This body carries a rotary table and swings 90° between ears 101 apart. Positions (x, z) in mm run from its top face's centre, x away from the tilt axis. Each side takes a 10 pivot pin at (−50, −29) and an M8 clamp bolt, 12 deep, pulling 10 kN, at (−23, −29). Stops meet underside and heel 9 from the pivot, the base's floor lies 10 below it, and fixing heads 17 wide rise 6 into (33, −38) and, upright, (−59, −12). The table brings a drum 76 × 7.5, a 59.4 wheel down to −24 and a 34 journal to −32.7, with a 44 × 4.5 retainer. The worm's 20 sleeve lies 35 left of centre, 19 deep, 25° to x, from 19 to 52 along; the worm sweeps 15.1 from −8, its collar 17.5 from 14. M5 lock screw: −39°, 5 deep. M6 sleeve screw: from above, 44 along the sleeve's axis. M3 pointer screw: right cheek, (−3, −29). Two 6 × 6 oilers. Yearly: 1,000.

A closed gear room with bearings above and below suits a sand casting in grey iron. It is parted at the top face, with 1.5° of draft, and the room is cored. Milled faces carry at least 2 mm of stock.

From above, a 76 mm bore 8 mm deep takes the drum, and a floor milled at 25 mm clears the wheel by 1 mm. The 34 mm bore goes on through. A 5 mm recess below for the retainer leaves 8 mm of journal bearing.

A boss on the skewed axis holds the sleeve, and a 16 mm pocket beyond gives the worm room. The far clamp hole ends about 1 mm short of this pocket, so it is drilled to a stop.

A square heel would reach 12.7 mm from the pivot and strike the floor 10 mm below. A 10 mm radius keeps it to about 9. Pockets 22 mm wide and 7 mm deep clear the fixing heads.

The part in CadQuery (millimetres):

```python
"""Housing."""

import cadquery as cq
from math import acos, asin, atan, cos, degrees, hypot, pi, radians, sin, tan

STOCK, DRAFT = 2.5, 1.5  # castings
PITCH = {3: 0.5, 4: 0.7, 5: 0.8, 6: 1, 8: 1.25}
PIVOT_Z = 19
PIVOT_D = 10
STOP_Z = 10
CLAMP_R = 27
BOLT_X = (-17, 83)
POINTER_R = 47
CLAMP_M = 8
CLAMP_DEPTH, CLAMP_DRILL = 13.8, 15.7  # thread and tap drill in the cheeks: the far hole ends short of the worm's pocket
TABLE_X, TOP = 50, 29  # from the pivot
HEEL = PIVOT_Z - STOP_Z
HOUSING_H, HOUSING_END = TOP + HEEL, -TABLE_X - HEEL
CHEEK, CHEEK_ENDS, HEEL_R, HOUSING_ROUND, HOUSING_CORNER = 50.5, (12, -6), 10, 6, 9
RELIEF_W, RELIEF_DEPTH, RELIEF_TOP = 22, 7, -3  # room in underside and heel for the fixing screws' heads
ROOM_D, ROOM_DEPTH, ROOM_ROUND, FLOOR_D, FLOOR_DEPTH = 72, 23, 3, 63, 25  # cored gear room and its milled floor
STEP_DEPTH, RECESS_D, RECESS_DEPTH = 8, 46, 5
POCKET_D, POCKET_END = 16, -10  # room for the worm
SKEW, WORM_Z, BOSS_W, BOSS_END, SEAT_END = 25, -18, 32, 52, 13
LOCK_ANGLE = -39
LOCK_Z = -5
LOCK_M = 5
OILER_D, OILER_L, OILER_ANGLE, OILER_OFFSET, OIL_WAY = 6, 6, 10, 8, 2.5  # ball oilers of the table and the worm shaft
OIL_R, OIL_GROOVE, OIL_DEPTH = 41, 3, 0.8  # ring groove under the table, which drips onto the worm
INDEX_L, INDEX_DEPTH = 4, 2  # notch that the table's scale is read by
TICK_D = 1
TABLE_D = 100
DRUM_D = 76
JOURNAL_D = 34
MODULE = 0.8
TEETH = 72
WORM_PD = 11
HELIX = degrees(asin(MODULE / WORM_PD))
LEAD = pi * MODULE / cos(radians(HELIX))
WHEEL_PD = LEAD * TEETH / pi
CENTRES = (WHEEL_PD + WORM_PD) / 2
SLEEVE_D = 20
SLEEVE_SCREW_AT = 44
THROW, SLEEVE_TURN = 1.25, 30  # a third of a turn of the sleeve takes the worm out of mesh
KEEPER_M = 6


def polar(r, angle):
    return r * cos(radians(angle)), r * sin(radians(angle))


def radial(r, angle, z):
    """A place at radius r whose z axis points outward."""
    return cq.Location(cq.Plane((*polar(r, angle), z), (0, 0, -1), (*polar(1, angle), 0)))


def bored(place, d, depth):
    return cq.Workplane(cq.Plane(place)).circle(d / 2).extrude(-depth)


def tapped(place, m, depth):
    return bored(place, m, depth).union(bored(place, m - PITCH[m], depth + 3 * PITCH[m]))


SKEWED = cq.Location((0, 0, 0), (0, 0, SKEW))
WORM_AXIS = cq.Location(cq.Plane((*polar(CENTRES, SKEW + 90), WORM_Z), (*polar(1, SKEW + 90), 0), (*polar(1, SKEW), 0)))
CLAMP_SEATS = [cq.Location((CLAMP_R - TABLE_X, side * CHEEK, -TOP), (-90 * side, 0, 0)) for side in (-1, 1)]
POINTER_SEAT = cq.Location((POINTER_R - TABLE_X, -CHEEK, -TOP), (90, 0, 0))
SLEEVE_X, SLEEVE_Y = polar(THROW, SLEEVE_TURN - 90)  # from the worm's axis, outward and upward
SLEEVE_SCREW_SEAT = SKEWED * cq.Location((SLEEVE_SCREW_AT, CENTRES + SLEEVE_X, 0))
OILER_SEATS = (radial(TABLE_D / 2, OILER_ANGLE, LOCK_Z), SLEEVE_SCREW_SEAT * cq.Location((0, OILER_OFFSET, 0)))
OIL_WAYS = (
    (OILER_SEATS[0], CHEEK - DRUM_D / 2),
    (cq.Location((*polar(OIL_R, OILER_ANGLE), 0)), -LOCK_Z),
    (cq.Location((*polar(OIL_R, SKEW + 90), 0)), -WORM_Z - 2),
    (OILER_SEATS[1], -WORM_Z - 2),
)


def make_housing_casting():
    """As cast: parted at its top, the gear room cored."""
    side, end = CHEEK + STOCK + 1, HOUSING_END - STOCK - 1
    near, far = [
        (SKEWED * cq.Location((BOSS_END + STOCK + 1, CENTRES + k * BOSS_W / 2, 0))).toTuple()[0][:2] for k in (-1, 1)
    ]
    start = degrees(acos(CHEEK / side)) - 90
    stop = degrees(atan(near[1] / near[0]) - acos(CHEEK / hypot(*near)))
    plan = (
        cq.Workplane("XY", origin=(0, 0, STOCK))
        .moveTo(*polar(CHEEK, start))
        .threePointArc(polar(CHEEK, (start + stop) / 2), polar(CHEEK, stop))
        .lineTo(*near)
        .lineTo(*far)
        .lineTo(far[0] - (far[1] - side) / tan(radians(SKEW)), side)
        .lineTo(end, side)
        .lineTo(end, -side)
        .lineTo(0, -side)
        .close()
        .val()
    )
    plan = plan.fillet2D(HOUSING_CORNER, [v for v in plan.Vertices() if hypot(v.X, v.Y) > CHEEK + 1])
    height = HOUSING_H + 2 * STOCK
    bottom = plan.offset2D(-height * tan(radians(DRAFT)), "intersection")[0].moved(cq.Location((0, 0, -height)))
    casting = cq.Workplane(obj=cq.Solid.makeLoft([plan, bottom])).faces("<Z").edges().fillet(HOUSING_ROUND)

    room_h = ROOM_DEPTH + STOCK
    room = cq.Solid.makeCone(
        ROOM_D / 2 - room_h * tan(radians(2 * DRAFT)), ROOM_D / 2, room_h, cq.Vector(0, 0, -ROOM_DEPTH)
    )
    return casting.cut(cq.Workplane(obj=room).faces("<Z").edges().fillet(ROOM_ROUND))


side = (
    cq.Workplane("XY", origin=(HOUSING_END, 0, -HOUSING_H))
    .box(100 - HOUSING_END, 200, HOUSING_H, centered=(False, True, False))
    .edges("|Y")
    .edges("<X")
    .edges("<Z")
    .fillet(HEEL_R)
)
housing = make_housing_casting().intersect(side)
for x, y in ((CHEEK_ENDS[0] - 50, -CHEEK - 50), (CHEEK_ENDS[1] - 50, CHEEK + 50)):
    housing = housing.cut(cq.Workplane("XY", origin=(x, y, 0)).box(100, 100, 100))

centre = cq.Location((0, 0, 0))
housing = (
    housing.cut(bored(centre, DRUM_D, STEP_DEPTH))
    .cut(bored(centre, FLOOR_D, FLOOR_DEPTH))
    .cut(bored(centre, JOURNAL_D, HOUSING_H))
    .cut(bored(cq.Location((0, 0, RECESS_DEPTH - HOUSING_H)), RECESS_D, RECESS_DEPTH))
    .cut(bored(cq.Location((BOLT_X[1] - TABLE_X, 0, RELIEF_DEPTH - HOUSING_H)), RELIEF_W, RELIEF_DEPTH))
)
housing = housing.cut(
    cq.Workplane("YZ", origin=(HOUSING_END, 0, RELIEF_TOP - HOUSING_H))
    .slot2D(2 * HOUSING_H, RELIEF_W, 90)
    .extrude(RELIEF_DEPTH)
)

boss = WORM_AXIS * cq.Location((SLEEVE_X, SLEEVE_Y, BOSS_END))
housing = (
    housing.cut(cq.Workplane(cq.Plane(boss)).box(100, 100, 20, centered=(True, True, False)))
    .cut(bored(boss, SLEEVE_D, BOSS_END - SEAT_END))
    .cut(bored(boss, POCKET_D, BOSS_END - POCKET_END))
)

housing = housing.cut(
    cq.Workplane("XZ")
    .moveTo(OIL_R, OIL_GROOVE / 2 - OIL_DEPTH)
    .circle(OIL_GROOVE / 2)
    .revolve(360, (0, 0, 0), (0, 1, 0))
)
oiler = (
    cq.Workplane("XZ")
    .polyline([(0, OILER_L), (OILER_D / 2, OILER_L), (OILER_D / 2, -OILER_L), (0, -OILER_L - 0.3 * OILER_D)])
    .close()
    .revolve(360, (0, 0, 0), (0, 1, 0))
    .val()
)
for seat in OILER_SEATS:
    housing = housing.cut(cq.Workplane(obj=oiler.moved(seat)))
for place, depth in OIL_WAYS:
    housing = housing.cut(bored(place, OIL_WAY, depth))

housing = housing.cut(bored(cq.Location((-TABLE_X, -CHEEK, -TOP), (90, 0, 0)), PIVOT_D, 2 * CHEEK))
for seat in CLAMP_SEATS:
    housing = housing.cut(bored(seat, CLAMP_M, CLAMP_DEPTH)).cut(bored(seat, CLAMP_M - PITCH[CLAMP_M], CLAMP_DRILL))
housing = (
    housing.cut(tapped(POINTER_SEAT, 3, 6))
    .cut(bored(radial(CHEEK, LOCK_ANGLE, LOCK_Z), LOCK_M, CHEEK - DRUM_D / 2 + 1))
    .cut(bored(SLEEVE_SCREW_SEAT, KEEPER_M, -WORM_Z))
    .cut(cq.Workplane("XY", origin=(CHEEK, 0, 0)).slot2D(INDEX_L, TICK_D).extrude(-INDEX_DEPTH))
)

result = housing
```
